Each end of a toy's row of three AA cells needs a contact that also takes a wire. One contact touches a cell's plus; the other carries a soldered coil spring for a minus. One part should do both jobs: 400,000 a year.

- It slides into a slot 11.2 mm long and 0.5 mm wide, down to the bay's floor. The cover closes 14.8 mm above that floor.
- The cell's axis is 7.15 mm above the floor, in the middle of the slot.
- Two plastic lips, 9.4 mm apart, stand 1.1 mm in front of the slot. A cell's plus nub is 1.2 mm high and 5.1 mm across. The flat end of a reversed cell must not make contact.
- The spring is 4.8 mm outside, of 0.45 mm wire, and presses with about 5 N.
- The floor is 1.3 mm thick, with an opening 1.2 x 3.9 mm under the slot. The wire is soldered behind it.
- Current is 0.5 A.

A flat contact in such numbers is a stamping. Mild steel 0.4 mm thick fits the 0.5 mm slot, and nickel plating keeps it bright and easy to solder.

The plate is 11 mm wide and 14.5 mm high, just under the cover. One dimple, 0.45 mm high, sits on the cell's axis and does two things. On the plus side it reaches the nub between the lips, yet stays about 0.65 mm behind their faces, so a reversed cell's flat end can't touch it. On the minus side its 3.7 mm base centres the spring, which is 3.9 mm inside.

A tag 3.4 mm wide passes through the floor and is folded over behind it. The fold holds the plate down without a screw, and its 2.8 mm end is the solder pad. A 1.6 mm hole near the foot takes the die's pilot.

CAD program (build123d, mm):

```python
"""End plate."""

import math
from build123d import *

CELL_Y = 20.85
CELL_PITCH = 15.2
BAY_FLOOR = 13.7
BAY_WALL = 1.3
PLATE_T, PLATE_W, PLATE_Y = 0.4, 11, 28.2
DIMPLE_D, DIMPLE_H, TAG_W, TAG_FOLD = 2.8, 0.45, 3.4, 2.8
TAG_DROP, TAG_BEND_R = BAY_WALL - 0.3, 0.4
TAG_LONG = TAG_DROP + math.pi / 2 * (TAG_BEND_R + PLATE_T / 2) + TAG_FOLD


def dimples(bridge):
    """One for each cell: it reaches the plus between the slot's lips, which keep a reversed cell off it, or it centres a spring."""
    return [(s * CELL_PITCH / 2, CELL_Y - BAY_FLOOR) for s in ((1, -1) if bridge else (0,))]


def plate_blank(bridge, tag=TAG_LONG):
    """With x along the bay's end wall and y up from its floor."""
    long, high = PLATE_W + CELL_PITCH * bridge, PLATE_Y - BAY_FLOOR
    with BuildSketch() as flat:
        RectangleRounded(long, high, 0.8, align=(Align.CENTER, Align.MIN))
        Rectangle(TAG_W, tag, align=(Align.CENTER, Align.MAX))
        with Locations((0, 2.2)):
            Circle(0.8, mode=Mode.SUBTRACT)  # for the die's pilot
    return flat.sketch


bridge = False
folded = True

dimple = Solid.make_cone(DIMPLE_D / 2 + DIMPLE_H, DIMPLE_D / 2, DIMPLE_H)
with BuildPart() as plate:
    extrude(plate_blank(bridge, TAG_DROP if folded else TAG_LONG), PLATE_T)
    add([Pos(*at, PLATE_T) * dimple for at in dimples(bridge)])
    add([Pos(*at) * dimple for at in dimples(bridge)], mode=Mode.SUBTRACT)
    if folded:
        revolve(plate.faces().sort_by(Axis.Y)[0], Axis((0, -TAG_DROP, PLATE_T + TAG_BEND_R), (-1, 0, 0)), 90)
        extrude(plate.faces().filter_by(Plane.XY).sort_by(Axis.Y)[0], TAG_FOLD, (0, 0, 1))

result = plate.part
```
